- Holds a 21 g slip ring behind the end of a lidar's turning shaft, inside a sealed case.
- Datum: the bearing cap's rear face, distances measured rearward on the axis.
- The cap has a boss 36 mm across and 2 mm high, and M2 threads at y ±22.7.
- An encoder ring, 35 mm across, turns between 3 and 6 mm. A 28 mm nut reaches to 14.7 mm and the shaft to 17 mm.
- An encoder head, 20 mm wide and 7 mm high, sits on the cap beside the ring, from x 18.5 to 26.5. It must stay reachable.
- On the other side, at x -21, the motor's 2.5 mm lead leaves the cap through a sleeved 5 mm hole and runs straight rearward past the slip ring's flange.
- The slip ring's flange seats at 24 mm, with two M3 screws at y ±15. Its 10 mm rotor runs forward to the shaft through a soft sleeve that takes up run-out.
- Only the slip ring's weight and drag act here. 40 a year.

With so little load, room decides the shape. The cage is a round wall 2 mm thick with a 36.5 mm bore. It centres on the cap's boss with 0.25 mm of play all round, close enough because the soft sleeve takes up run-out. The same bore clears the turning encoder ring by 0.75 mm.

Both sides are cut open over a width of 21 mm. The encoder's head fits in one opening with 0.5 mm at each end, and a hand tool can reach it. The motor's lead runs through the other, where a closed wall would stand across its hole. What is left is an upper and a lower arch, joined at the rear by a 5 mm web.

That web starts 2 mm behind the shaft's end. It has a 12 mm hole for the rotor and two threaded inserts for the slip ring. A 2 mm flange takes the M2 screws.

Arches, web and flange come out in one piece in sintered PA12, at a volume that wouldn't repay a mould.

CAD program (CadQuery, mm):

```python
"""Slip ring cage. Sits on the cap's boss, is open at the sides for the encoder's head and the motor's lead, and carries the slip ring.
The cap's rear face lies at z = -27, and rearward is -z."""

import cadquery as cq

M2_CLEAR = 2.4
INSERT_HOLE = 4
SPIGOT_LONG = 24
CAP_FLANGE = 3
CAP_BOSS = 36
CAGE_FLANGE = 2
CAGE_WALL = 2
CAGE_END = -48
CAGE_SCREWS = [(0, y) for y in (-22.7, 22.7)]
ENCODER_X = 22.5
ENCODER_SIZE = (8, 20, 7)
SLIP_SCREWS = [(0, y) for y in (-15, 15)]


def half_section(profile):
    """The (radius, z) profile of a round piece, ready to revolve about z."""
    return cq.Workplane("XZ").polyline(profile).close()


CAP_BACK = -SPIGOT_LONG - CAP_FLANGE

bore = CAP_BOSS / 2 + 0.25
r = bore + CAGE_WALL
shell = half_section(
    [(bore, CAP_BACK), (r, CAP_BACK), (r, CAGE_END - 3), (6, CAGE_END - 3), (6, CAGE_END + 2), (bore, CAGE_END + 2)]
).revolve(360, (0, 0, 0), (0, 1, 0))

cage = (
    cq.Workplane("XY", origin=(0, 0, CAP_BACK))
    .slot2D(2 * CAGE_SCREWS[1][1] - 4 + 12, 12, 90)
    .extrude(-CAGE_FLANGE)
    .pushPoints([(0, 0)])
    .circle(bore)
    .cutBlind(-CAGE_FLANGE)
    .pushPoints(CAGE_SCREWS)
    .circle(M2_CLEAR / 2)
    .cutBlind(-CAGE_FLANGE)
    .union(shell)
    .pushPoints([(side * ENCODER_X, 0) for side in (-1, 1)])
    .rect(16, ENCODER_SIZE[1] + 1)
    .cutBlind(-25)
    .pushPoints(SLIP_SCREWS)
    .hole(INSERT_HOLE)
)

result = cage
```
